The air cylinder in a prosthetic knee needs an upper end that guides and seals a 14 mm piston rod. Heights are from the liner's top edge. The liner is bored 35 mm; the frame round it is bored 40 mm and has a shoulder 5 mm up, with an opening about 34 mm wide above. A 2 mm air hole through the liner's wall, 1.8 to 3.8 mm below the datum, must stay open. At the top of its stroke the piston comes to 4 mm below the datum, but its middle is hollow, 24 mm across, with a floor at 14 mm below. The rod's fork comes down to 9 mm above the datum. Air peaks at an estimated 8 bar, the rod is pushed sideways by a slanting link, and rain and dust fall on it from above. The technician must be able to take it out for new seals.

Rod guidance needs length, and the only spare length is inside the piston's hollow. So a 20 mm boss reaches 12 mm below the datum, leaving 2 mm to the hollow's floor. Boss and rim together hold a bought bush 12 mm long; below that, an O-ring groove seals the rod. Elsewhere the bore is 14.2 mm, so the rod touches only the bush and the seals.

A rim 39.95 mm across and 5 mm high is trapped between liner and shoulder and takes the air's push, up to 110 N per bar or 880 N at 8 bar. One O-ring in it seals the frame, so nothing is glued. On top sits a 20 mm wiper, whose lip ends 1 mm under the fork's lowest point and 3 mm above the shoulder, clear of settled dirt. The plug is turned from aluminium 6061; rim, bush seat and wiper seat share one chucking, so the rod runs true.

The part in CadQuery (millimetres):

```python
"""Top plug. Its zero is the boss's lower end, 12 mm below the liner's top edge; LINER_TOP, SHOULDER_Z, PLUG_Z, PLUG_TOP and GUIDE_Z are heights in the whole knee, where that edge lies at 142."""

import cadquery as cq

LEAD, SMALL_LEAD, END_LEAD = 0.4, 0.3, 0.6  # lead-in of bores and spigots
BORE_D, SHOULDER_Z = 40, 147
CYLINDER_D = 35
LINER_TOP = 142
SLIP = 0.05  # play of the spigot in the liner and of the rim in the frame
GROOVE_W = 2
RING_GROOVE_D = 37.5
PLUG_Z, PLUG_TOP, PLUG_BOSS_D, PLUG_BOSS_H = 130, 149, 20, 10.5
PLUG_H = PLUG_TOP - PLUG_Z
PLUG_RING_Z, ROD_SEAL_Z, ROD_SEAL_GROOVE_D = 14.5, 2, 16.6
WIPER_D = 20
WIPER_H = 3
WIPER_BOSS_D = 24
GUIDE_D, GUIDE_L = 16, 12  # the bush and a guide band low on the piston take the slanting link's side load: the rod would bind only at a friction of about 0.3
GUIDE_Z = PLUG_TOP - WIPER_H - GUIDE_L
ROD_D = 14


def half_section(corners):
    """The outline of a round piece through corners (diameter, height), or (diameter, height, chamfer)."""
    spots, outline = [cq.Vector(c[0] / 2, c[1]) for c in corners], []
    for k, (corner, spot) in enumerate(zip(corners, spots)):
        beside = (spots[k - 1], spots[(k + 1) % len(spots)])
        outline += [spot + (other - spot).normalized() * corner[2] for other in beside] if len(corner) > 2 else [spot]
    return cq.Workplane("XZ").polyline(outline).close()


def turn(*corners):
    return half_section(corners).revolve(360, (0, 0, 0), (0, 1, 0))


def groove(floor_d, open_d, z, width):
    return turn((floor_d, z - width / 2), (open_d, z - width / 2), (open_d, z + width / 2), (floor_d, z + width / 2))


spigot, rim, way = CYLINDER_D - SLIP, BORE_D - SLIP, ROD_D + 0.2
low, high, seat, ledge = (z - PLUG_Z for z in (LINER_TOP, SHOULDER_Z, GUIDE_Z, GUIDE_Z + GUIDE_L))
plug = (
    turn((way, 0, SMALL_LEAD), (PLUG_BOSS_D, 0, 0.6), (PLUG_BOSS_D, PLUG_BOSS_H), (spigot, PLUG_BOSS_H, LEAD), (spigot, low), (rim, low, SMALL_LEAD), (rim, high, LEAD), (WIPER_BOSS_D, high),
         (WIPER_BOSS_D, PLUG_H, END_LEAD), (WIPER_D, PLUG_H, SMALL_LEAD), (WIPER_D, ledge), (GUIDE_D, ledge, LEAD), (GUIDE_D, seat), (way, seat))
    .cut(groove(RING_GROOVE_D, BORE_D, PLUG_RING_Z, GROOVE_W))
    .cut(groove(ROD_SEAL_GROOVE_D, ROD_D, ROD_SEAL_Z, GROOVE_W))
)

result = plug
```
